**Job:** carry the ball bearing at one end of a scrubbing roller and centre it on the head's end plate.

**Neighbours, measured inward from the plate's inner face**
- Plate: 3 mm aluminium with a 22.2 mm hole on the roller's axis. Round it are three 3.4 mm holes on a 31 mm circle, countersunk on the outside.
- Bearing: 608, 8 x 22 x 7 mm, inner ring 12.5 mm across. Its inner face lies at 12 mm and it goes in from the roller's side.
- An 11 mm sleeve turns with the shaft and passes out through the plate.
- The roller's end is hollow: 45 mm across, to a depth of 14 mm.

**Conditions**
- 150 N radially, 1,500 rpm, spray and detergent.

**Quantity:** 4,000 a year.

The plate is too thin to hold a 7 mm bearing, so the seat goes into a separate turned ring that dips into the hollow roller.

- **Body:** 40 mm across and 12 mm long. It clears the turning roller by 2.5 mm all round and puts the bearing's face at 12 mm.
- **Seat:** 21.992 mm, a light press fit, 7 mm deep. Behind it the bore narrows to 18 mm: that shoulder touches only the outer ring, and the 11 mm sleeve passes freely.
- **Spigot:** 22 mm across and 2.5 mm long. It centres the holder in the plate and stays inside its 3 mm.
- **Screws:** three M3 threads on the 31 mm circle. Countersunk M3 x 8 screws reach 5 mm into them and lie flush outside.

6061-T6 turns cleanly and holds the fit. Two chuckings do it, then drilling and tapping. It is anodised against detergent, with the seat masked: a 10 µm layer would narrow the seat by 10 µm and raise the press from 8 to 18 µm.

CAD program (build123d, mm):

```python
"""Bearing holder. z = 0 is its face toward the roller, 12 mm inward from the plate's inner face; z runs outward, to the plate."""

import math
from build123d import *

Z = Vector(0, 0, 1)


def outline(plane, corners, grow=0):
    """A polygon; a third number rounds that corner."""
    with BuildSketch(plane) as sketch:
        turn = sum(a[0] * b[1] - b[0] * a[1] for a, b in zip(corners, [*corners[1:], corners[0]]))
        Polygon(*[c[:2] for c in (corners if turn > 0 else corners[::-1])], align=None)
        for corner in corners:
            if len(corner) > 2 and corner[2]:
                fillet(sketch.vertices().sort_by_distance((*corner[:2], 0))[0], corner[2])
        if grow:
            offset(amount=grow, kind=Kind.INTERSECTION)
    return sketch.sketch


def rods(places, along, diameter, length, mode=Mode.ADD, draft=0):
    """Round bosses or pins from each place; with draft they widen as they go."""
    wide = diameter / 2 + length * math.tan(math.radians(draft))
    planes = [Plane(p, z_dir=along) for p in places]
    add([Solid.make_cone(diameter / 2, wide, length, p) if draft else Solid.make_cylinder(diameter / 2, length, p) for p in planes], mode=mode)


def holes(places, along, diameter, depth, draft=0):
    rods(places, along, diameter, depth, Mode.SUBTRACT, draft)


def turned(profile, mode=Mode.ADD, at=(0, 0, 0), along=Z):
    """A body of revolution from its (radius, height) outline."""
    plane = Plane(at, z_dir=along)
    return revolve(outline(Plane(at, x_dir=plane.x_dir, z_dir=-plane.y_dir), profile), Axis(at, along), mode=mode)


def polar(radius, angles, z=0):
    return [Vector(radius * math.cos(math.radians(a)), radius * math.sin(math.radians(a)), z) for a in angles]


HOLDER_D, HOLDER_LENGTH, HOLDER_PILOT, FACE_HOLES = 40, 12, 22, polar(15.5, (90, 210, 330))
BEARING_608 = (8, 22, 7, 12.5)  # bore, outside, width, inner ring
HOLDER_OUTSIDE = [(HOLDER_D / 2 - 0.5, 0), (HOLDER_D / 2, 0.5), (HOLDER_D / 2, HOLDER_LENGTH), (HOLDER_PILOT / 2, HOLDER_LENGTH), (HOLDER_PILOT / 2, HOLDER_LENGTH + 2), (HOLDER_PILOT / 2 - 0.5, HOLDER_LENGTH + 2.5)]
SEAT_R = BEARING_608[1] / 2 - 0.004
HOLDER_INSIDE = [(9, HOLDER_LENGTH + 2.5), (9, BEARING_608[2]), (SEAT_R, BEARING_608[2]), (SEAT_R, 0.5), (SEAT_R + 0.5, 0)]

with BuildPart() as holder:
    turned(HOLDER_OUTSIDE + HOLDER_INSIDE)
    holes(FACE_HOLES, Z, 3, HOLDER_LENGTH)

result = holder.part
```
